Design the lid that closes a water strainer's branch and holds its screen. Heights count outward from the body's joint face, on the branch axis.

- **Body:** a flat face with a 94 mm mouth, an O-ring groove from 101.6 to 112 mm across, and M10 threads 16 mm deep on a 94 mm square. The face's rim may carry 0.25 mm of paint.
- **Bolts:** M10 × 35 with 20 mm washers, 2 mm thick, pulling 12.5 kN each.
- **Screen:** a tube 90 mm across whose end stands at 3.5 mm. It needs centring, and 0.5 mm of end play.
- **Drain plug:** G1/2, 27 mm long under its collar, on a sealing ring 26 mm across and 2 mm thick. Its tip should finish level with the joint face.

At the 24 bar test, water pushes the lid off with 23.6 kN. Service is 16 bar, up to 70 °C, in damp rooms. Yearly need: 3,000.

Ductile iron, sand cast without a core and epoxy coated, gives a stiff lid with a boss at low cost. The rim is drafted 1.5° and the boss 12° to leave the sand.

Only a land 120 mm across touches the body. It stands 2 mm proud of the rim, so paint can't hold the joint open. A recess 4 mm deep and 90.8 mm in bore takes the screen's end, with a 2.5 mm lead-in, at 45°, to find it. The 94 mm mouth lets the tube lean 2 mm off centre; a 1 mm lead-in would catch only 1.4 mm, and the lid could land on the tube's end. This one catches 2.9 mm, and leaves 1 mm of straight bore round the tube's end to centre it.

Washer seats sunk 0.5 mm put each washer 17.5 mm above the body's face, so the bolts enter the body by 15.5 of its 16 mm. The boss brings the height to 25 mm; with the 2 mm ring, the plug's tip ends at the joint face.

The thinnest plate, over the recess, is 14 mm. The bolts hold it 66.5 mm from the axis, so pressure bends it at about 1.23 × 2.4 × (66.5 / 14)² = 67 MPa, far below the iron's 320 MPa yield.

The model, in FreeCAD:

```python
"""Cover."""

import FreeCAD as App
import Part
from FreeCAD import Vector
import math

DRAFT = 1.5
EDGE_R = 3
RIM_R = 2
COVER_R, EAR_R, NOTCH_R = 65, 16, 8
COVER_T, GAP = 16, 2
COVER_TOP = GAP + COVER_T
LAND_D, DISH = 120, 1  # the face that seats on the body, and the hollow inside it
RECESS, RECESS_W, LEAD_IN = 4, 21, 2.5
BOSS_D, BOSS_H, BOSS_DRAFT = 45, 7, 12
BOSS_TOP = COVER_TOP + BOSS_H
BOLT_PITCH = 94
BOLT_HOLE_D = 11
SPOT_D, SPOT_DEPTH = 21, 0.5  # washer seats
SCREEN_D = 90
SEAT_D = SCREEN_D + 0.8
PLUG_D = 20.955
PORT_D, PORT_RELIEF = 21.5, 2.5  # room in the boss for the plain shank under the plug's collar

Z_AXIS = Vector(0, 0, 1)


def edges_at(shape, z, within=2 * COVER_R):
    """The edges whose ends lie at height z, no further than within from the Z axis."""
    return [
        e for e in shape.Edges
        if all(abs(v.Z - z) < 1e-6 and math.hypot(v.X, v.Y) < within for v in e.Vertexes)
    ]


def curved_wall(centre, radius, top_radius, *angles):
    """A drafted wall, COVER_T high, that follows an arc between two angles."""
    start, end = sorted(angles)
    direction = Vector(math.cos(start), math.sin(start), 0)
    line = Part.makeLine(
        centre + direction * radius,
        centre + direction * top_radius + Z_AXIS * COVER_T,
    )
    return line.revolve(centre, Z_AXIS, math.degrees(end - start))


def cover_plate():
    """A disc with four ears. Its top and bottom run straight from ear to disc, so that the body, whose flange has the same outline, leaves its mould."""
    ear = Vector(BOLT_PITCH / 2, BOLT_PITCH / 2, 0)
    out_angle = math.pi / 4 + math.acos((COVER_R - EAR_R) / ear.Length)
    out = Vector(math.cos(out_angle), math.sin(out_angle), 0)
    disc_end = out * COVER_R
    ear_end = ear + out * EAR_R

    # the notch arc touches both the disc and the ear
    to_disc, to_ear = COVER_R + NOTCH_R, EAR_R + NOTCH_R
    notch_angle = math.pi / 4 - math.acos(
        (to_disc**2 + ear.Length**2 - to_ear**2) / (2 * to_disc * ear.Length)
    )
    notch = Vector(math.cos(notch_angle), math.sin(notch_angle), 0) * to_disc
    ear_angle = math.atan2(notch.y - ear.y, notch.x - ear.x)

    inset = COVER_T * math.tan(math.radians(DRAFT))
    rise = Z_AXIS * COVER_T - out * inset
    flat = [disc_end, ear_end, ear_end + rise, disc_end + rise, disc_end]

    origin = Vector(0, 0, 0)
    walls = [
        curved_wall(origin, COVER_R, COVER_R - inset, -notch_angle, notch_angle),
        curved_wall(origin, COVER_R, COVER_R - inset, out_angle, math.pi - out_angle),
    ]
    for s in (1, -1):  # upper ear, then lower ear
        walls += [
            curved_wall(
                Vector(notch.x, s * notch.y, 0), NOTCH_R, NOTCH_R + inset,
                s * (math.pi + ear_angle), s * (math.pi + notch_angle),
            ),
            curved_wall(
                Vector(ear.x, s * ear.y, 0), EAR_R, EAR_R - inset,
                s * ear_angle, s * out_angle,
            ),
            Part.Face(Part.makePolygon([Vector(p.x, s * p.y, p.z) for p in flat])),
        ]
    # right half, then left half
    walls += [w.rotated(origin, Z_AXIS, 180) for w in walls]

    ends = []
    for z in (0, COVER_T):
        edges = edges_at(Part.makeCompound(walls), z)
        ends.append(Part.Face(Part.Wire(Part.sortEdges(edges)[0])))

    shell = Part.makeShell(walls + ends)
    shell.sewShape()
    return Part.makeSolid(shell).translated(Vector(0, 0, GAP))


def cover_outside():
    """The cover's outer form, solid and without holes; its land lies on z = 0."""
    boss = Part.makeCone(
        BOSS_D / 2,
        BOSS_D / 2 - BOSS_H * math.tan(math.radians(BOSS_DRAFT)),
        BOSS_H,
        Vector(0, 0, COVER_TOP),
    )
    body = cover_plate()
    body = body.makeFillet(EDGE_R, edges_at(body, COVER_TOP))
    body = body.makeFillet(RIM_R, edges_at(body, GAP))
    body = body.fuse(boss)
    # foot of the boss
    body = body.makeFillet(EDGE_R, edges_at(body, COVER_TOP, within=BOSS_D))
    body = body.makeFillet(RIM_R, edges_at(body, BOSS_TOP))
    return body.fuse(Part.makeCone(LAND_D / 2, LAND_D / 2 + GAP, GAP))


# ring-shaped recess, whose outer wall centres the screen
dish = Part.makeCylinder(SEAT_D / 2, DISH)
recess = Part.makeCylinder(SEAT_D / 2, RECESS).cut(
    Part.makeCylinder(SEAT_D / 2 - RECESS_W, RECESS)
)
# the lead-in is a ring too, so that the plug's thread in the middle keeps its length
lead_in = Part.makeCone(SEAT_D / 2 + LEAD_IN, SEAT_D / 2, LEAD_IN).cut(
    Part.makeCylinder(SEAT_D / 2 - LEAD_IN, LEAD_IN)
)
cover = cover_outside().cut(dish).cut(recess).cut(lead_in)

for x in (-BOLT_PITCH / 2, BOLT_PITCH / 2):
    for y in (-BOLT_PITCH / 2, BOLT_PITCH / 2):
        hole = Part.makeCylinder(BOLT_HOLE_D / 2, COVER_TOP, Vector(x, y, 0))
        spot = Part.makeCylinder(SPOT_D / 2, SPOT_DEPTH, Vector(x, y, COVER_TOP - SPOT_DEPTH))
        cover = cover.cut(hole).cut(spot)

# ISO 228 G1/2 port
cover = cover.cut(Part.makeCylinder(PLUG_D / 2, BOSS_TOP))
cover = cover.cut(
    Part.makeCylinder(PORT_D / 2, PORT_RELIEF, Vector(0, 0, BOSS_TOP - PORT_RELIEF))
)

result = cover.removeSplitter()
Part.show(result)
```
